One removable cover, 300 a year, closes a robot's tail and carries a 1.1 kg safety bumper. Heights are from the floor, the rest from the turning axis: the tail is flat at 525, the sides at ±375, and the corners stay within 550 radius; side covers end at 264 with their lower edge 25 high, and a deck's underside is at 258. M4 threads wait in uprights at 274 along both sides, 60 and 175 high, and in a fixed panel at ±83, 238 high. The uprights' faces are at ±373.5 and the panel's at 523.5. From that panel, switches up to 29 mm across at ±112 and a 144 x 44 block in the middle reach out, all 225 high. The bumper's rail has M5 threads 60 high, at ±100 on the flat and at 24 and 40 degrees to each side on the arc, and a 12 mm plug 128 to the right, seen from behind.

All wired fittings stay on the panel, so the cover only needs openings round them, and can be drawn off with just the bumper's plug to pull.

I cut one strip of 1.5 mm DC01 flat by laser, with every hole in it, roll the arcs, 550 mm for the turning circle, blended into the flat tail at 160, and fold the two corners near the sides last, as a fold would keep the rolls off the arc's end. It is powder coated. No die is needed.

The strip runs from 25 to 257.5 high, half a millimetre under the deck. Rolling never lands exactly, so the M4 holes are 5.5 mm and the bumper's M5 holes 6.6. The round windows are 32 mm and the middle one is 147 x 47, which leaves at least 1.5 mm round the fittings. The plug passes a 14 mm hole.

The model, in build123d:

```python
"""Rear skirt, drawn with the tail toward -y. The origin is on the floor, at the turning axis.

The bumper's places are given with the tail toward +y, and turned half round where they are cut.
"""

import math
from build123d import *

UP = (0, 0, 1)
LEFT = (1, 0, 0)
BACK = (0, 1, 0)
FRONT = (0, -1, 0)
SIDES = (1, -1)
CLEAR = {3: 3.4, 4: 4.5, 5: 5.5, 6: 6.6, 8: 9, 10: 11}  # ISO 273 medium


def at(x, y, z, up=UP, across=None):
    """A place whose z axis points along up."""
    return Plane((x, y, z), x_dir=across or (BACK if up[0] else LEFT), z_dir=up).location


WIDTH, LENGTH, TURN_R = 750, 1050, 550
BLEND_R, CORNER_R = 160, 12
ARC_FROM, ARC_TO = 21, 42  # the turning circle's arc, from the long axis
SKIN = 1.5
GROUND = 25
DECK_Z = 258
SEAM = 0.5
COVER_HOLE = 5.5  # for M4: the play takes up what welding and rolling stray
BULKHEAD_Y = 244
POST_W = 40
POST_Y = BULKHEAD_Y + POST_W / 2
COVER_SCREW_Y, COVER_SCREW_Z = 10, (60, 175)
REAR_PANEL_Z = 225
SWITCH_X = 112
SWITCH_WINDOW = 32
CHARGE_BLOCK = (144, 44, 10)
BUMPER_Z = 60
BUMPER_SCREW_X, BUMPER_ANGLES, BUMPER_PLUG_X, BUMPER_PLUG = 100, (24, 40), -128, (12, 14)
SKIRT_SCREW_X = 83
SKIRT_SCREW_DROP = 20


def plan(inset=0, corner=CORNER_R):
    """The body's outline from above. Without a corner radius the arcs meet the sides in an edge."""
    radius = TURN_R - inset
    (sin_a, cos_a), (sin_b, cos_b) = [(math.sin(math.radians(a)), math.cos(math.radians(a))) for a in (ARC_FROM, ARC_TO)]
    end, side = LENGTH / 2 - inset, WIDTH / 2 - inset
    start, finish = (radius * sin_a, radius * cos_a), (radius * sin_b, radius * cos_b)
    with BuildSketch() as sketch:
        with BuildLine():
            FilletPolyline((0, end), ((radius - end * cos_a) / sin_a, end), start, radius=BLEND_R - inset)
            RadiusArc(start, finish, radius)
            shoulder = [finish, (side, (radius - side * sin_b) / cos_b), (side, 0)]
            if corner:
                FilletPolyline(*shoulder, radius=corner - inset)
            else:
                Polyline(*shoulder)
            mirror(about=Plane.XZ)
            mirror(about=Plane.YZ)
        make_face()
    return sketch.sketch


BUMPER_HOLES = ([at(s * BUMPER_SCREW_X, LENGTH / 2, BUMPER_Z, FRONT) for s in SIDES]
                + [Rot(0, 0, s * angle) * at(0, TURN_R, BUMPER_Z, FRONT) for angle in BUMPER_ANGLES for s in SIDES])


def skirt(top):
    """The wall round the tail, from the upright on one side to that on the other."""
    with BuildPart() as part:
        with BuildSketch(Plane.XY.offset(GROUND)):
            add(plan())
            add(plan(SKIN), mode=Mode.SUBTRACT)
            with Locations((0, -POST_Y - SEAM / 2)):
                Rectangle(2 * WIDTH, LENGTH, align=(Align.CENTER, Align.MAX), mode=Mode.INTERSECT)
        extrude(amount=top - GROUND)
        with Locations(*[at(0, -POST_Y - COVER_SCREW_Y, z, LEFT) for z in COVER_SCREW_Z]):
            Hole(COVER_HOLE / 2)
    return part.part


with BuildPart() as part:
    add(skirt(DECK_Z - SEAM))
    with BuildSketch(Plane.XZ.offset(LENGTH / 2)):
        with Locations(*[(s * SKIRT_SCREW_X, DECK_Z - SKIRT_SCREW_DROP) for s in SIDES]):
            Circle(COVER_HOLE / 2)
        with Locations(*[(s * SWITCH_X, REAR_PANEL_Z) for s in SIDES]):
            Circle(SWITCH_WINDOW / 2)
        with Locations((0, REAR_PANEL_Z)):
            RectangleRounded(CHARGE_BLOCK[0] + 3, CHARGE_BLOCK[1] + 3, 5.5)
        with Locations((-BUMPER_PLUG_X, BUMPER_Z)):
            Circle(BUMPER_PLUG[0] / 2 + 1)
    extrude(amount=-SKIN, mode=Mode.SUBTRACT)
    with Locations(*[Rot(0, 0, 180) * hole for hole in BUMPER_HOLES]):
        Cylinder(CLEAR[6] / 2, 4 * SKIN, mode=Mode.SUBTRACT)

result = part.part
```
